At each end of a half-round acoustic wall, the edge needs closing and gripping between two rails. Lengths run along the wall from the rails' end plane, heights from mid-height, radii from the wall's axis.

- Rails: floors at ±148.3 mm, slot from radius 175.4 to 192 mm. Their lips leave 281 mm of free height.
- Rail screws: M3 x 8 with a 0.8 mm washer, through a 1.2 mm floor, at length 8 mm, radius 183.8 mm. They must find a thread in this part.
- Wall: 16 mm thick, starting at 2.3 mm, its outer face at radius 192 mm. Foam 1 mm thick on its inner face needs 0.2 to 0.4 mm of squeeze.
- Inside the wall, only radii 180 to 188 mm are free.
- Hands grip here: a 10 N pinch.
- Visible; damp hands.
- 6,000 a year.

A folded channel can grip the wall, close the rails and carry its own threads. At 6,000 a year a progressive die makes it in one pass, from 1 mm DC01, finished in black nickel.

The channel is 16.8 mm wide inside. Its outer flange stands at the wall's outer face, so all 0.8 mm of play is on the inner side, where the foam fills it. The flanges reach 9 mm along the wall and are 280 mm high, at least 0.5 mm clear of the lips at each end. Where hands grip, their free edges stand proud of the wall by 1.2 mm on the outer side and 1.6 mm on the inner, and square cut sheet could cut there. So the die coins their outer edges to a radius of 0.3 mm before it folds them, and is laid out to turn the burrs inward.

Beyond the flanges the web narrows to a 14 mm neck that covers most of the rail's slot. It then folds into a tab 7 mm wide, which fits the free space inside the wall and lies on the rail's floor.

One millimetre of sheet is too thin for an M3 thread, so a drawn collar brings it to 2.1 mm, about four turns. That is modest, and the screws need care. The web also has a column of thirty 7 x 4 mm slots.

CAD program (FreeCAD, mm):

```python
"""End strip. x runs along the wall from the rails' end plane, z up from mid-height; y = 0 lies at radius 183.6 mm in the end plane."""

import math

import FreeCAD as App
import Part
from FreeCAD import Vector

HEIGHT = 299
SKIN_T = 1
FELT_T = 3
AIR_GAP = 8
WALL_T = 2 * (SKIN_T + FELT_T) + AIR_GAP
RAIL_T = 1.2
RAIL_INNER_H = 9
FLOOR_Z = HEIGHT / 2 - RAIL_T  # from mid-height
UPRIGHT_L = 2 * FLOOR_Z
STRIP_T, STRIP_BEND, STRIP_FLANGE = 1, 1, 9
STRIP_PLAY = 0.8  # as in the rails, all on the inner side
STRIP_EDGE = 0.3  # coined along the flanges' free edges, where hands grip; the burrs face inward
STRIP_W, STRIP_H = WALL_T + STRIP_PLAY + 2 * STRIP_T, HEIGHT - 2 * RAIL_INNER_H - 1
NECK_W, TAB_W, TAB_L, TAB_HOLE = 14, 7, 13, 8  # the neck shuts the rail's end, and the tab runs between the felts
TAB_THREAD, TAB_COLLAR = 3, 1.1  # M3 in a drawn collar
SLOT_L, SLOT_W, SLOT_PITCH, SLOTS = 7, 4, 9, 30


def channel(width, height, t, corner, length):
    side = width / 2
    bend = corner - t
    y = side - corner  # the bends' centres lie at x = corner, +-y
    outer, inner = corner * math.sqrt(0.5), bend * math.sqrt(0.5)
    outline = [
        Part.LineSegment(Vector(height, -side, 0), Vector(corner, -side, 0)),
        Part.Arc(Vector(corner, -side, 0), Vector(corner - outer, -y - outer, 0), Vector(0, -y, 0)),
        Part.LineSegment(Vector(0, -y, 0), Vector(0, y, 0)),
        Part.Arc(Vector(0, y, 0), Vector(corner - outer, y + outer, 0), Vector(corner, side, 0)),
        Part.LineSegment(Vector(corner, side, 0), Vector(height, side, 0)),
        Part.LineSegment(Vector(height, side, 0), Vector(height, side - t, 0)),
        Part.LineSegment(Vector(height, side - t, 0), Vector(corner, side - t, 0)),
        Part.Arc(Vector(corner, side - t, 0), Vector(corner - inner, y + inner, 0), Vector(t, y, 0)),
        Part.LineSegment(Vector(t, y, 0), Vector(t, -y, 0)),
        Part.Arc(Vector(t, -y, 0), Vector(corner - inner, -y - inner, 0), Vector(corner, t - side, 0)),
        Part.LineSegment(Vector(corner, t - side, 0), Vector(height, t - side, 0)),
        Part.LineSegment(Vector(height, t - side, 0), Vector(height, -side, 0)),
    ]
    face = Part.Face(Part.Wire([curve.toShape() for curve in outline]))
    return face.translated(Vector(0, 0, -length / 2)).extrude(Vector(0, 0, length))


corner = STRIP_BEND + STRIP_T
strip = channel(STRIP_W, STRIP_FLANGE, STRIP_T, corner, STRIP_H)
edge_middles = [Vector(STRIP_FLANGE, side * STRIP_W / 2, 0) for side in (-1, 1)]
free_edges = [e for e in strip.Edges if any(e.CenterOfMass.isEqual(p, 1e-5) for p in edge_middles)]
strip = strip.makeFillet(STRIP_EDGE, free_edges)
neck_l = UPRIGHT_L - 2 * corner
neck = Part.makeBox(STRIP_T, NECK_W, neck_l, Vector(0, -NECK_W / 2, -neck_l / 2))
# the web runs on into a tab at each end
tabs = channel(UPRIGHT_L, TAB_L, STRIP_T, corner, TAB_W).rotated(Vector(0, 0, 0), Vector(1, 0, 0), 90)

slot_r = SLOT_W / 2
slot_y = SLOT_L / 2 - slot_r
slot_outline = [
    Part.LineSegment(Vector(0, -slot_y, -slot_r), Vector(0, slot_y, -slot_r)),
    Part.Arc(Vector(0, slot_y, -slot_r), Vector(0, SLOT_L / 2, 0), Vector(0, slot_y, slot_r)),
    Part.LineSegment(Vector(0, slot_y, slot_r), Vector(0, -slot_y, slot_r)),
    Part.Arc(Vector(0, -slot_y, slot_r), Vector(0, -SLOT_L / 2, 0), Vector(0, -slot_y, -slot_r)),
]
slot = Part.Face(Part.Wire([curve.toShape() for curve in slot_outline])).extrude(Vector(STRIP_T, 0, 0))
slots = [slot.translated(Vector(0, 0, (i - (SLOTS - 1) / 2) * SLOT_PITCH)) for i in range(SLOTS)]

collars = [
    Part.makeCylinder(
        (TAB_THREAD + STRIP_T) / 2,
        TAB_COLLAR,
        Vector(TAB_HOLE, 0, side * (FLOOR_Z - STRIP_T - TAB_COLLAR / 2) - TAB_COLLAR / 2),
    )
    for side in (-1, 1)
]
holes = Part.makeCylinder(TAB_THREAD / 2, 2 * HEIGHT, Vector(TAB_HOLE, 0, -HEIGHT))

result = strip.fuse([neck, tabs]).cut(slots).fuse(collars).cut(holes).removeSplitter()
Part.show(result)
```
